- Closes the front of a servo motor round its shaft, carries the shaft seal, and passes on the pull of three screws that clamp a bearing behind it.
- Datum: the motor's mounting face, z = 0, positive into the motor.
- Sits in a round recess of 90 mm in the front flange, with its floor at z = 7. Nothing may stand out beyond the pilot's front at z = -3.
- Seal: 30 x 45 x 7, pressed in from the front, running on a 30 mm shaft.
- Screws: three M5 on a 35 mm radius at 90, 210 and 330°. Heads are 8.5 across and 5 high, on sealing washers 14 across and 1.2 thick. Each pulls 2 kN.
- Coolant and gearbox oil outside; none may pass between ring and recess.
- 12,000 a year.

The seal needs a round, true seat, so I turn the ring from 6061-T6 bar, with outside and seal seat in one chucking.

- Outside: 89.92 mm, which slides into the 90 mm recess. A groove 2.1 wide leaves 1.2 mm to the recess wall, so an O-ring of 1.5 cord is squeezed by 20%.
- Seal seat: 45 mm bore, 7.3 deep, with a lead-in. Behind it the hole narrows to 36 mm: a stop for the seal, still 3 mm clear of the shaft all round.
- Counterbores: 14.5 across and 6.4 deep. Washer and head stack to 6.2, so they stay 0.2 below the face. 3.6 mm of metal is left under each washer.
- The counterbores pass 1.55 mm inside the O-ring groove's floor. That is the thinnest wall, and it carries no screw load.
- Their mouths are broken 0.3 mm.

The model, in FreeCAD:

```python
"""Centre ring."""

import math
import FreeCAD as App
import Part
from FreeCAD import Vector

LEAD_IN, EDGE_BREAK = 0.5, 0.3
GROOVE_W = 2.1
GROOVE_DEPTH = 1.2
CLEARANCE = {3: 3.4, 4: 4.5, 5: 5.5}
PILOT_H = 3
RING_D, RING_PLAY, RING_BACK_AT = 90, 0.08, 7
RING_SCREW_R, RING_SCREW_ANGLES, RING_COUNTERBORE = 35, (90, 210, 330), (14.5, 6.4)
SEAL = (30, 45, 7)  # shaft, bore, width
SEAL_DEPTH, RING_HOLE = 7.3, 36


def polar(radius, degrees):
    return radius * math.cos(math.radians(degrees)), radius * math.sin(math.radians(degrees))


def circle_of(radius, angles):
    return [polar(radius, a) for a in angles]


def section(points):
    """Half a section of a round piece, from (radius, z) points."""
    corners = [Vector(r, 0, z) for r, z in points]
    return Part.Face(Part.makePolygon(corners + corners[:1]))


def ring_section(inner, outer, low, high):
    return section([(inner, low), (outer, low), (outer, high), (inner, high)])


def revolved(face):
    return face.revolve(Vector(0, 0, 0), Vector(0, 0, 1), 360)


def edges_at(part, z):
    return [edge for edge in part.Edges
            if abs(edge.CenterOfMass.z - z) < 0.001 and all(abs(v.Z - z) < 0.001 for v in edge.Vertexes)]


RING_R, RING_GROOVE_AT = (RING_D - RING_PLAY) / 2, 2
RING_OUTSIDE = [(RING_R - LEAD_IN, -PILOT_H), (RING_R, LEAD_IN - PILOT_H), (RING_R, RING_BACK_AT - LEAD_IN), (RING_R - LEAD_IN, RING_BACK_AT)]
RING_INSIDE = [(SEAL[1] / 2 + LEAD_IN, -PILOT_H), (SEAL[1] / 2, 1 - PILOT_H), (SEAL[1] / 2, SEAL_DEPTH - PILOT_H), (RING_HOLE / 2, SEAL_DEPTH - PILOT_H), (RING_HOLE / 2, RING_BACK_AT)]

ring = revolved(section(RING_OUTSIDE + RING_INSIDE[::-1]))
ring = ring.cut(revolved(ring_section(RING_D / 2 - GROOVE_DEPTH, RING_D, RING_GROOVE_AT, RING_GROOVE_AT + GROOVE_W)))
for x, y in circle_of(RING_SCREW_R, RING_SCREW_ANGLES):
    front = Vector(x, y, -PILOT_H)
    ring = ring.cut(Part.makeCylinder(RING_COUNTERBORE[0] / 2, RING_COUNTERBORE[1], front))
    ring = ring.cut(Part.makeCylinder(CLEARANCE[5] / 2, RING_BACK_AT + PILOT_H, front))
ring = ring.makeChamfer(EDGE_BREAK, [edge for edge in edges_at(ring, -PILOT_H) if edge.Curve.Radius < SEAL[1] / 2])

result = ring
Part.show(result)
```
